Two belt-drive motors slide on a 10 mm plate to tension their belts. Their M5 nuts ride in open slots on the far side. This part keeps the nuts from falling out into the belts.

- Datum: axis of the driven shafts at (0, 0), in the plate's plane.
- Motor centres: (-84, 46) and (-84, -46). Each motor slides 2.5 mm toward the datum and 1.5 mm away.
- Each motor has four M5 screws on a 90 mm circle, at 45° to the axes. Their tips reach 9 mm into the plate.
- Each motor's pulley, 37 mm across, passes through the plate's pilot slot, 74.5 x 70.5 mm.
- Room: a recess in the plate, 81 x 173 mm and 1.2 mm deep, centred on (-84, 0), with 6.5 mm corners. M3 threads at (-112, 0) and (-84, 0).
- Cover: the elbow housing is screwed against the plate's face before the motors go on. Its rim overlaps the sheet by at least 6 mm at both 80 mm ends, and lies over the four outer nuts. Nothing may stand out of the recess under it.
- Load: only the push of a screw finding its nut.
- 20 a year.

A nut only has to be stopped from dropping out, so a thin sheet is enough. Its two screws sit in the middle, and the housing's rim backs its ends. I cut it by laser from 1 mm stainless, 80 x 172 mm, which lies 0.2 mm below the plate's face. Stainless needs no coating that could flake into the belts.

The screw tips reach 0.2 mm into the sheet's level, so they need openings that follow the motors' travel. Each is a slot 5.5 mm wide and 9.5 mm long: screw clearance plus 4 mm of slide, in line with its motor's travel. They are narrower than the nuts, which are 8 mm across flats, so the nuts stay in.

Two large openings repeat the plate's pilot slots and let the pulleys through. About 19 mm of sheet remains between them, and there two 3.4 mm holes take the M3 screws.

CAD program (CadQuery, mm):

```python
"""Nut keeper."""

import math
import cadquery as cq


def sind(angle):
    return math.sin(math.radians(angle))


def cosd(angle):
    return math.cos(math.radians(angle))


def polar(d, angles):
    return [(d / 2 * cosd(a), d / 2 * sind(a)) for a in angles]


def bolt_circle(d, count):
    return polar(d, [(k + 0.5) * 360 / count for k in range(count)])


CLEARANCE = {3: 3.4, 4: 4.5, 5: 5.5, 6: 6.6, 8: 9, 10: 11, 12: 13.5, 16: 17.5}
MOTOR_PILOT, MOTOR_CIRCLE = 70, 90
ROLL_MOTOR_AT, BEND_MOTOR_AT = (-84, 46), (-84, -46)
BELT_SLACKEN, BELT_TENSION = 2.5, 1.5  # a belted motor slides in to take its belt, and is pulled out on a spring balance to tension it
BELT_TRAVEL = BELT_SLACKEN + BELT_TENSION
PILOT_SLOT = MOTOR_PILOT + 0.5
SCREW_SLOT = 5.5
KEEPER = (80, 172, 1)
KEEPER_HOLES = [(-112, 0), (-84, 0)]


def shifted(points, by):
    return [(x + by[0], y + by[1]) for x, y in points]


def belt_slide(centre):
    """The way that a belted motor slides, and its place in the middle of its travel."""
    way = math.degrees(math.atan2(-centre[1], -centre[0]))
    return way, shifted(polar(BELT_SLACKEN - BELT_TENSION, [way]), centre)[0]


def belt_slots(height):
    """Slots for the pilots of both belted motors, and for their screws."""
    slots = cq.Workplane("XY")
    for way, middle in map(belt_slide, (ROLL_MOTOR_AT, BEND_MOTOR_AT)):
        pilot = (
            cq.Workplane("XY")
            .pushPoints([middle])
            .slot2D(PILOT_SLOT + BELT_TRAVEL, PILOT_SLOT, way)
            .extrude(height)
        )
        screws = (
            cq.Workplane("XY")
            .pushPoints(shifted(bolt_circle(MOTOR_CIRCLE, 4), middle))
            .slot2D(SCREW_SLOT + BELT_TRAVEL, SCREW_SLOT, way)
            .extrude(height)
        )
        slots = slots.add(pilot).add(screws)
    return slots.combine()


keeper = (
    cq.Workplane("XY")
    .box(*KEEPER, centered=(True, True, False))
    .edges("|Z")
    .fillet(6)
    .translate((ROLL_MOTOR_AT[0], 0, 0))
)
holes = (
    cq.Workplane("XY")
    .pushPoints(KEEPER_HOLES)
    .circle(CLEARANCE[3] / 2)
    .extrude(KEEPER[2])
)

result = keeper.cut(belt_slots(KEEPER[2])).cut(holes)
```
